This shell forms the back and sides of an indoor cabinet for a 200 A transfer switch, 26 kg at most; 3,000 are needed a year. From the middle of its lower rear edge (x right, y forward, z up, mm), 6 mm wall screws sit at x ±140, z 35.1 and 565.1, and M6 studs at x −148 and 27, z 267.6 and 355.6 (switch), x 46 and 146, z 405.1 (neutral), x −135, z 210.1 (handle) and in the right side at y 126, z 95.1 (earth); the left side carries hinge leaves, an M5 stud at y 165, z 460.1, and M4 studs at y 152, z 410.1 and 505.1. Floor and roof, 348.4 × 204.3, fit inside between z 0 and 600.2; the door, 358.2 wide inside, shuts at y 208.1 over 16 mm nut sleeves at x 162, z 112.1 and 488.1.

Back and sides are one folded sheet, so the rear corners, which pass the door's weight to the back, need no seam. At 3,000 a year a press tool would not pay; DC01 is laser-cut with all its holes and folded. The studs are clinched into the bare sheet, then the hinge leaves, door nut brackets, floor and roof are spot-welded on. Only then is the cabinet powder coated, with the threads of the studs and door nuts masked and the patch under the earth bar (right side, y 45 to 135, z 87 to 103) kept bare, as paint there would spoil the earth contact.

The sheet is 1.9 mm. Hung on two screws, 26 kg gives 255 N / (2 × 6 × 1.9 mm) = 11 MPa at the holes, while 2.5 mm sheet would add about 2.2 kg for two people to lift.

The upper wall holes are keyholes: a 14 mm entry lies 14 mm below each 7 mm slot end, so the cabinet hangs on screws already in the wall. The stud holes suit self-clinching studs, whose flush heads let the back lie flat.

A 12 mm lip along each front edge gives the door a seat and stiffens the side. The right lip has notches of 8.5 mm radius, which clear the nut sleeves by 0.5 mm. The width of 352.2 mm leaves 3 mm to the door's rim on each side.

The part in FreeCAD (millimetres):

```python
"""Wrapper. Back and both sides, with a lip for the door to shut on.

The origin is the brief's, but y runs to the rear here: the wall is y = 0 and the front lies toward -y.
Heights in the constants count from the door's lower edge, BODY_Z below the wrapper's.
"""

import math

import FreeCAD as App
import Part
from FreeCAD import Vector

WIDTH, HEIGHT, DEPTH = 362, 610, 210
SHEET = 1.9  # 14 gauge
BEND = 1  # inner radius of the cabinet's folds
DOOR_GAP = 3
BODY_Z = SHEET + DOOR_GAP
BODY_W, BODY_H, BODY_D = WIDTH - 2 * BODY_Z, HEIGHT - 2 * BODY_Z, DEPTH - SHEET
BODY_LIP = 12
LIP_NOTCH = 17
WALL_HOLES, WALL_HOLE, KEYHOLE, KEYHOLE_DROP = (280, 530), 7, 14, 14  # for 6 mm or 1/4 in wall screws
MAIN_STUD, STRAP_STUD, CLIP_STUD = 6, 5, 4  # clinch studs, whose holes have their threads' diameters
DOOR_SCREW_X, DOOR_SCREW_SPAN = 162, 376
DOOR_SCREW_Z = [HEIGHT / 2 + s * DOOR_SCREW_SPAN / 2 for s in (1, -1)]
SWITCH_X = -60
SHAFT_Z = 318.5
POLES, POLE_PITCH, BARRIER = 2, 30, 3
STACK = POLES * POLE_PITCH + BARRIER
HANDLE_STUD = (-135, 215)  # where it is kept on the cabinet's back: x, z
FRAME_STUDS = [(u, -88) for u in (-46, 42)]  # up from the switch's shaft, and right from SWITCH_X
BRACKET_STUDS = [(u, STACK + 24) for u, _ in FRAME_STUDS]
NEUTRAL_AT = (96, 410)
NEUTRAL_POSTS = 100
EARTH_STUD_Y, EARTH_STUD_Z = -126, 100  # its flush head shows in the right side
STRAP_Z, STRAP_BODY_Y, STRAP_CLIP_RISE = 465, -165, 45
CLIP_ARM = 13
BODY_CLIP = (-152, 415)
STRAP_BODY_CLIP = (STRAP_BODY_Y + CLIP_ARM, STRAP_Z + STRAP_CLIP_RISE)


def rounded_box(inset, radius):
    """The body's full block, inset on its four sides, with rounded upright edges."""
    box = Part.makeBox(BODY_W - 2 * inset, BODY_D - 2 * inset, BODY_H, Vector(inset - BODY_W / 2, inset - BODY_D, 0))
    upright = [e for e in box.Edges if e.BoundBox.ZLength > BODY_H / 2]
    return box.makeFillet(radius, upright)


def hole(diameter, at, way):
    """A cutter through one sheet, from a point on its outer face."""
    return Part.makeCylinder(diameter / 2, 3 * SHEET, at - way * SHEET, way)


def keyhole(x, z):
    """A cutter through the back: a round hole with a slot up to the screw's place."""
    r, w = KEYHOLE / 2, WALL_HOLE / 2
    low, top = z + math.sqrt(r**2 - w**2), z + KEYHOLE_DROP
    a, b = Vector(x - w, SHEET, low), Vector(x + w, SHEET, low)
    c, d = Vector(x + w, SHEET, top), Vector(x - w, SHEET, top)
    wire = Part.Wire([
        Part.Arc(a, Vector(x, SHEET, z - r), b).toShape(),
        Part.LineSegment(b, c).toShape(),
        Part.Arc(c, Vector(x, SHEET, top + w), d).toShape(),
        Part.LineSegment(d, a).toShape(),
    ])
    return Part.Face(wire).extrude(Vector(0, -3 * SHEET, 0))


side, lip = BODY_W / 2, BODY_W / 2 - BODY_LIP
wrapper = rounded_box(0, BEND + SHEET).cut(rounded_box(SHEET, BEND))
wrapper = wrapper.cut(Part.makeBox(2 * lip, 3 * SHEET, BODY_H, Vector(-lip, -BODY_D - SHEET, 0)))

cutters = []

# back
inward = Vector(0, -1, 0)
for x in (-WALL_HOLES[0] / 2, WALL_HOLES[0] / 2):
    cutters.append(hole(WALL_HOLE, Vector(x, 0, (BODY_H - WALL_HOLES[1]) / 2), inward))
    cutters.append(keyhole(x, (BODY_H + WALL_HOLES[1]) / 2 - KEYHOLE_DROP))
studs = [(SWITCH_X + w, SHAFT_Z + u) for u, w in FRAME_STUDS + BRACKET_STUDS]
studs.append(HANDLE_STUD)
studs += [(NEUTRAL_AT[0] + s * NEUTRAL_POSTS / 2, NEUTRAL_AT[1]) for s in (-1, 1)]
for x, z in studs:
    cutters.append(hole(MAIN_STUD, Vector(x, 0, z - BODY_Z), inward))

# the door screws pass the lip
for z in DOOR_SCREW_Z:
    cutters.append(hole(LIP_NOTCH, Vector(DOOR_SCREW_X, -BODY_D, z - BODY_Z), Vector(0, 1, 0)))

# right side
cutters.append(hole(MAIN_STUD, Vector(side, EARTH_STUD_Y, EARTH_STUD_Z - BODY_Z), Vector(-1, 0, 0)))

# left side
cutters.append(hole(STRAP_STUD, Vector(-side, STRAP_BODY_Y, STRAP_Z - BODY_Z), Vector(1, 0, 0)))
for y, z in (BODY_CLIP, STRAP_BODY_CLIP):
    cutters.append(hole(CLIP_STUD, Vector(-side, y, z - BODY_Z), Vector(1, 0, 0)))

result = wrapper.cut(cutters)
Part.show(result)
```
